The back skin of a robot's chest is 2.5 mm ABS and carries the emergency stop button. This part, inside the skin, holds it to an upright metal carrier and stiffens it round the button. Heights count from the button's axis, x from the centreline.

- Carrier: flat face with M4 threads at (±72, 72) and (±72, 136). Its lower edge is at 53, so it does not reach down behind the button.
- Skin: curved, its inside 32 to 43 mm behind the plane of the carrier's face; it has 9 mm holes in line with the threads.
- The four M4 × 10 screws go in from outside, through those holes.
- Button: 22 mm thread through the skin, with a 29 mm nut inside; the nut needs a flat seat 5.5 mm in from the skin's outside.
- Load: a slap of 65 N on the button, straight in.
- Indoor use. The yearly need is 100.

The part has to bridge a curved gap of about 40 mm between skin and carrier at four points, and to back the skin round the button, below the carrier. Printing makes that in one piece. I choose PETG and print it standing on its posts, with supports.

Four 14 mm posts run from the carrier to the skin. Each has a 4 mm floor with a 4.5 mm hole, and above it a 9 mm bore that lets screw and driver in from outside.

A band a little over 3 mm thick follows the skin's inside and joins the posts. It is 168 × 88 mm outside and open in the middle, so it gives a long bond for little plastic. A tongue 44 mm wide runs from it down behind the button. There it backs the skin, and a 34 mm flat gives the nut its seat. A slap is then carried to the posts by skin and tongue bonded together, 6 mm thick, not by the bare skin.

The model, in FreeCAD:

```python
"""Back frame. z counts from the floor, with the button's axis at 1050; y points out through the skin, with the carrier's face at 54."""

import math
import FreeCAD as App
import Part
from FreeCAD import Vector

CHEST_ROWS = [(955, 101, 82, 82, 2.3, 0), (986, 102, 83, 83, 2.3, 0), (1017, 112, 89, 87, 2.4, 0), (1047, 126, 97, 91, 2.5, 0), (1077, 141, 106, 95, 2.7, 0), (1108, 153, 114, 98, 2.9, 0),
              (1145, 165, 119, 100, 3, 0), (1195, 169, 108, 98, 3.1, 0), (1230, 156, 91, 87, 3, 0), (1251, 125, 73, 72, 2.7, 0), (1264, 85, 51, 51, 2.3, 0), (1270, 35, 22, 22, 2, 0)]
SEAM_DRAFT = 3  # half shells lean in from their seam by so many degrees
CHEST_WALL = 2.5
GLUE = 0.15
CLEAR = {3: 3.4, 4: 4.5, 5: 5.5, 6: 6.6, 8: 9, 10: 10.5}
CARRIER_Y = 54
BACK_POSTS = [(x, z) for x in (-72, 72) for z in (1122, 1186)]
POST_OD = 14
STOP_Z, STOP_HOLE, STOP_WALL, STOP_PAD = 1050, 22.3, 5.5, 44  # the stop button on the back of the chest
TEMPLE_HOLE = 9


def oval(turn, n):
    """A point of the unit oval of fullness n."""
    c, s = math.cos(turn), math.sin(turn)
    r = (abs(c) ** n + abs(s) ** n) ** (-1 / n)
    return r * c, r * s


def blend(rows, count):
    """Rows at even steps, on curves that pass through the given ones and never overshoot them."""
    steps = [math.dist(a[:4], b[:4]) for a, b in zip(rows, rows[1:])]
    rates = [[(v - u) / h for u, v in zip(a, b)] for a, b, h in zip(rows, rows[1:], steps)]
    slopes = [rates[0], *([2 * p * q / (p + q) if p * q > 0 else 0 for p, q in zip(a, b)] for a, b in zip(rates, rates[1:])), rates[-1]]
    out = []
    for i in range(count):
        s, k = i * sum(steps) / (count - 1), 0
        while k < len(steps) - 1 and s > steps[k]:
            s, k = s - steps[k], k + 1
        t, h = s / steps[k], steps[k]
        out.append([(1 + 2 * t) * (1 - t) ** 2 * a + t * (1 - t) ** 2 * h * p + t * t * (3 - 2 * t) * b + t * t * (t - 1) * h * q for a, b, p, q in zip(rows[k], rows[k + 1], slopes[k], slopes[k + 1])])
    return out


def skin_point(row, turn):
    z, width, front, back, n, dip = row
    u, v = oval(turn, n)
    return Vector(width * u, v * ((front + back) / 2 + (back - front) / 2 * math.tanh(3 * v) / math.tanh(3)), z - dip * math.sin(turn) ** 2)


def skin(rows, inset=0.0, sections=30):
    """The back half of a smooth upright solid through the rows, its surface moved inward by inset, with draft from the seam."""
    fine, wires = blend(rows, 4 * sections + 1), []
    turns = [math.pi * j / 20 for j in range(21)]
    for k in range(0, len(fine), 4):
        points = []
        for turn in turns:
            point = skin_point(fine[k], turn)
            sideways = skin_point(fine[k], turn + 0.01) - skin_point(fine[k], turn - 0.01)
            normal = sideways.cross(skin_point(fine[min(k + 1, len(fine) - 1)], turn) - skin_point(fine[max(k - 1, 0)], turn))
            normal.normalize()
            lean = point.y * math.tan(math.radians(SEAM_DRAFT))
            points.append(point - normal * inset - Vector(normal.x, 0, normal.z) * lean)
        for i in (0, -1):
            points[i] = Vector(points[i].x, 0, points[i].z)
        if k in (0, len(fine) - 1):
            points = [Vector(p.x, p.y, points[0].z) for p in points]
        curve = Part.BSplineCurve()
        curve.interpolate(Points=points, Parameters=[float(j) for j in range(21)])
        wires.append(Part.Wire([curve.toShape(), Part.makeLine(points[-1], points[0])]))
    return Part.makeLoft(wires, True, False, False, 8)


def chest_body(inset=0.0):
    return skin(CHEST_ROWS, inset)


def wall_plane(body, start, way):
    """The point where a line from inside leaves a body, and the body's outward normal there."""
    line = Part.makeLine(start, start + way * 300)
    point = max((v.Point for v in line.common(body).Vertexes), key=lambda p: p.dot(way))
    face = min(body.Faces, key=lambda f: f.distToShape(Part.Vertex(point))[0])
    normal = face.normalAt(*face.Surface.parameter(point))
    return point, normal * math.copysign(1, normal.dot(way))


def rounded_block(width, height, radius, z):
    """A block from the carrier's face outward, centred on height z, with rounded corners."""
    block = Part.makeBox(width, 60, height, Vector(-width / 2, CARRIER_Y, z - height / 2))
    return block.makeFillet(radius, [e for e in block.Edges if e.BoundBox.YLength > 1])


(x, low), (_, high) = BACK_POSTS[-2:]
frame = rounded_block(2 * x + 24, high - low + 24, 12, (low + high) / 2)
frame = frame.cut(rounded_block(2 * x - 20, high - low - 8, 8, (low + high) / 2))
# a tongue backs the stop button
tongue = rounded_block(STOP_PAD, low - STOP_Z + STOP_PAD / 2, 10, (low + STOP_Z - STOP_PAD / 2) / 2)
frame = frame.fuse(tongue).removeSplitter()
frame = frame.cut(chest_body(CHEST_WALL + 3.5))

out = Vector(0, 1, 0)
posts = [Part.makeCylinder(POST_OD / 2, 60, Vector(x, CARRIER_Y, z), out) for x, z in BACK_POSTS]
frame = frame.multiFuse(posts).removeSplitter()
frame = frame.common(chest_body(CHEST_WALL + GLUE))
for x, z in BACK_POSTS:
    frame = frame.cut(Part.makeCylinder(CLEAR[4] / 2, 20, Vector(x, CARRIER_Y - 10, z), out))
    frame = frame.cut(Part.makeCylinder(TEMPLE_HOLE / 2, 60, Vector(x, CARRIER_Y + 4, z), out))

point, normal = wall_plane(chest_body(), Vector(0, 1, STOP_Z), out)
base = point - normal * (STOP_WALL + 10)
frame = frame.cut(Part.makeCylinder(STOP_HOLE / 2 + 0.2, 20, base, normal))
frame = frame.cut(Part.makeCylinder(STOP_PAD / 2 - 5, 10, base, normal))

result = frame.removeSplitter()
Part.show(result)
```
